We need 3,000 lids a year for a parts washer; besides covering the tank, the lid must smother a fire when it falls shut, without a seal. The tank's rim measures 1,124 x 550 mm outside and is the stop; from its top face and the tank's centre line, the hinge's moving leaf, 1,080 mm long, lies with its front face 278 mm to the rear, from 3.4 to 24.8 mm down. One hand lifts the front edge with at most 50 N, including 1.3 kg of stiffener and fittings under the lid, people lean on that edge with 100 N when it is open, and the washer may take up 1,350 x 650 mm of floor.

Fire needs air, so the lid is a shallow box with no hole above the tank. Its panel lies on the rim, and its skirt hangs 24.8 mm below the rim's top with 1.8 mm of play all round. The corners of the skirt are closed to 0.2 mm below small bend reliefs, because an open corner would give air a shorter way to the rim.

The skirt is 26 mm deep overall. That leaves 23.6 mm flat above its lower edge, enough for the 21.4 mm leaf of the hinge on the rear side.

Weight sets the thickness. In 1.2 mm DC01 the lid, 1,130 x 556 mm, weighs 6.7 kg. With 1.3 kg of fittings, and half of the weight at the front edge, lifting takes 8 x 9.81 / 2 = 39 N. In 2 mm sheet the lid alone would need 55 N. The thin panel relies on the stiffener under it when someone leans on the edge.

Laser and press brake make it without a forming tool of its own.

The model, in CadQuery:

```python
"""Lid, upside down: the panel's outer face is z = 0, the rim's top face lies at z = 1.2, and the skirt points up."""

import cadquery as cq

THIN = 1.2
CORNER_GAP, RELIEF = 0.2, 2.5 * THIN
TANK_L = 1098
TANK_W = 524
OVERHANG, SKIRT = 16, 26
LID_L, LID_W = TANK_L + 2 * OVERHANG, TANK_W + 2 * OVERHANG
UP = (True, True, False)


def channel(plane, width, depth, t=THIN):
    """U section that stands on its web, by its outside sizes."""
    x, r = width / 2, 2 * t
    return (
        cq.Workplane(plane)
        .moveTo(-x, depth)
        .vLineTo(r)
        .tangentArcPoint((r, -r))
        .hLineTo(x - r)
        .tangentArcPoint((r, r))
        .vLineTo(depth)
        .hLineTo(x - t)
        .vLineTo(r)
        .tangentArcPoint((t - r, t - r))
        .hLineTo(r - x)
        .tangentArcPoint((t - r, r - t))
        .vLineTo(depth)
        .close()
    )


length = LID_L
width = LID_W
depth = SKIRT

reliefs = cq.Workplane("XY").rarray(length, 1, 2, 1).box(2 * RELIEF, width, RELIEF, centered=UP)
ends = (
    cq.Workplane("XY", origin=(0, 0, RELIEF))
    .rarray(length - THIN, 1, 2, 1)
    .box(THIN, width - 2 * (THIN + CORNER_GAP), depth - RELIEF, centered=UP)
)

tray = (
    channel("YZ", width, depth)
    .extrude(length / 2, both=True)
    .cut(reliefs)
    .union(channel("XZ", length, depth).extrude(width / 2 - RELIEF, both=True))
    .union(ends)
)

result = tray
```
